- Job: gives the thread for one of the screws that hold a machine's deck down on its frame.
- The frame rail is a mild steel tube, 40 mm square with 4 mm corner radii. The thread is needed at its underside, on the centre line.
- An M5 x 60 cap screw comes down through deck and rail; 50 mm of its length is used up at the rail's underside.
- The deck must come off and go back in service. No spanner can be held under the rail.
- The frame is welded and then coated.
- Number: 1200 a year.

With no spanner below, the thread has to stay on the rail by itself. A welded block of the rail's own kind of steel does that, and stays put each time the deck comes off.

The underside of the rail is flat for 40 - 2 x 4 = 32 mm. The lug is 30 mm across it, so it lies wholly on the flat, and 20 mm along it.

Ten millimetres of screw are left below the rail. A lug 8 mm thick uses eight of them as thread, 1.6 times the screw's diameter, and lets the tip come 2 mm through, so the screw can never bottom.

It is sawn from S235 flat bar, 8 mm thick, and has one M5 thread right through its middle. The thread must be plugged while the frame is coated, or the coat clogs it and the screw won't go in.

The part in FreeCAD (millimetres):

```python
"""Deck lug."""

import FreeCAD as App
import Part
from FreeCAD import Vector

UP = Vector(0, 0, 1)
ORIGIN = [Vector(0, 0, 0)]
LUG_SIZE = (30, 20, 8)  # under the side rails


def drilled(shape, points, out, d, depth):
    """Holes from points on a face that looks toward out."""
    for p in points:
        shape = shape.cut(Part.makeCylinder(d / 2, depth, p, -out))
    return shape


length, width, height = LUG_SIZE
lug = Part.makeBox(length, width, height, Vector(-length / 2, -width / 2, -height))
lug = drilled(lug, ORIGIN, UP, 5, height)

result = lug
Part.show(result)
```
